This frame ties together the four posts of a balance's glass draft shield, guides the side doors' upper edges and carries a sliding top door, 173 mm wide, 10 mm above the post tops. From the pan's centre and the post tops, M3 threads lie in the posts at (±92, −84) and (±87.5, 102); fixed 3 mm panes at y = −88.5 and 108.5 mm end 0.8 mm below the post tops; side doors of 3 mm glass at x = ±96.5 mm start at y = −77 mm, rise 3 mm and need 1.7 mm above them for play and a glide; and 2.9 mm screws pass up from the chamber at (±90.5, −51) and (±90.5, 74) into a cap. Vessels need an opening at least 130 mm wide, drafts must stay out, an open top door presses with 5 N on the rear edge, and 3,000 frames a year get wiped with 70% ethanol.

Door tracks, screw seats and draft lips all sit on one ring, so I mould it in ABS. It stands short wipes with the ethanol, but can craze in it under lasting tension, so the screws are only made snug. The section is a channel with 2 mm walls, open at the top. The post screws can then be driven from above onto its floor, and the cap hides them later.

The opening is 164 × 176 mm. The top door slides on the channel's upper edges and reaches 4.5 mm past the opening on each side.

From below, two grooves 3.8 mm wide and 4.7 mm deep take the side doors. They run out at the rear, where the doors enter. Above each fixed pane there is a 0.8 mm gap, which would let air through. A lip on the chamber side therefore reaches 2 mm down and covers 1.2 mm of the glass.

Four bosses with 3.2 mm holes lead the cap's screws through the channel and support the cap, so tightening them does not bend the floor.

CAD program (CadQuery, mm):

```python
"""Top frame. The pan's centre lies at x = 0, y = 46, and the post tops at z = 314."""

from math import atan2, cos, radians, sin, tan
import cadquery as cq

BACK_Y = 189
POST_TOP = 314
FRAME_TOP = 324
FRAME_WALL = 2
POST_X = (82, 98)
PANE_Y = (-42.5, 154.5)
POST_PORTS = [(92, -38), (87.5, 148)]
DOOR_X, DOOR_Y, DOOR_TOP = 96.5, (-31, 155), 317
PANE_PLAY = 0.8
HEADROOM = 1.2
GLIDE_T = 0.5
TRACK_ROOF = DOOR_TOP + HEADROOM + GLIDE_T
TRACK_X = (DOOR_X - 2, DOOR_X + 1.8)
FRAME_HALF, FRAME_Y, OPENING_Y = 101.5, (-56, 158), (-37, 139)
CAP_SCREWS = [(s * 90.5, y) for s in (-1, 1) for y in (-5, 120)]  # from inside the chamber
SIDES = (-1, 1)


def boss(x, y, d, z0, z1, slant=1):
    """A round boss or core pin, d across at z0, that narrows toward z1."""
    height = z1 - z0
    return cq.Workplane(
        obj=cq.Solid.makeCone(d / 2, d / 2 - height * tan(radians(slant)), height, cq.Vector(x, y, z0), cq.Vector(0, 0, 1))
    )


def bowed(half, y0, y1, bow, r, inset=0):
    """A rounded rectangle whose rear edge bulges."""
    x, y0, y1 = half - inset, y0 + inset, y1 - inset
    return (
        cq.Sketch()
        .segment((-x, y1), (-x, y0))
        .segment((x, y0))
        .segment((x, y1))
        .arc((x, y1), (0, y1 + bow), (-x, y1))
        .assemble()
        .vertices()
        .fillet(max(r - inset, 1))
    )


def crown_form(t):
    """The lower layer of the top frame as a solid, t inside its skin; it leans in from its seam and is bevelled in front."""
    y, z, nose = FRAME_Y[0] + t, POST_TOP + t, (4.5, 5)
    form = (
        cq.Workplane("XY", origin=(0, 0, FRAME_TOP))
        .placeSketch(bowed(FRAME_HALF, *FRAME_Y, 4, 4, t))
        .extrude(z - FRAME_TOP, taper=2)
    )

    # the bevel runs into the flat skin through an arc of radius 12
    lean = atan2(nose[1], nose[0])
    run = 12 * tan(lean / 2)
    bevel = (
        cq.Workplane("YZ")
        .moveTo(y - 3, z + nose[1] * (1 + 3 / nose[0]))
        .lineTo(y + nose[0] - run * cos(lean), z + run * sin(lean))
        .tangentArcPoint((y + nose[0] + run, z), relative=False)
        .lineTo(y + 30, z)
        .lineTo(y + 30, z - 1)
        .lineTo(y - 3, z - 1)
        .close()
        .extrude(110, both=True)
    )
    form = form.cut(bevel)
    if not t:
        skin = [f for f in form.faces().vals() if f.normalAt().z < -0.3]
        edges = [e for f in skin for e in f.Edges()]
        rim = [e for e in edges if sum(e.isSame(o) for o in edges) == 1]
        form = form.newObject(rim).fillet(1.2)

    # the opening widens downward
    bottom = POST_TOP - 1
    height = FRAME_TOP - bottom
    grow = t + height * tan(radians(1))
    opening = (
        cq.Workplane("XY", origin=(0, sum(OPENING_Y) / 2, bottom))
        .placeSketch(
            cq.Sketch()
            .rect(2 * (POST_X[0] + grow), OPENING_Y[1] - OPENING_Y[0] + 2 * grow)
            .vertices()
            .fillet(10 + grow)
        )
        .extrude(height, taper=1)
    )
    form = form.cut(opening)

    # the side doors' upper tracks
    height = TRACK_ROOF + t - bottom
    flare = height * tan(radians(0.6))
    x0, x1 = TRACK_X[0] - t - flare, TRACK_X[1] + 3 * t + flare
    y0, y1 = DOOR_Y[0] - 0.3 - t - flare, BACK_Y + flare
    for s in SIDES:
        track = (
            cq.Workplane("XY", origin=(s * (x0 + x1) / 2, (y0 + y1) / 2, bottom))
            .rect(x1 - x0, y1 - y0)
            .extrude(height, taper=0.6)
        )
        form = form.cut(track)
    return form


frame = crown_form(0).cut(crown_form(FRAME_WALL))
for x, y in CAP_SCREWS:
    frame = frame.union(boss(x, y, 6.5, POST_TOP + 1, FRAME_TOP))
for x, y in CAP_SCREWS:
    frame = frame.cut(boss(x, y, 3.2, POST_TOP, FRAME_TOP, -0.6))

for y in (PANE_Y[0] + 2.6, PANE_Y[1] - 2.6):  # lips that overlap the panes' upper edges
    lip = (
        cq.Workplane("XY", origin=(0, y, POST_TOP))
        .rect(2 * (POST_X[0] - 0.5), 1.4)
        .extrude(-(PANE_PLAY + 1.2), taper=1)
    )
    frame = frame.union(lip)

ports = (
    cq.Workplane("XY", origin=(0, 0, POST_TOP - 1))
    .pushPoints([(s * x, y) for x, y in POST_PORTS for s in SIDES])
    .circle(3.4 / 2)
    .extrude(4)
)
frame = frame.cut(ports)

result = frame
```
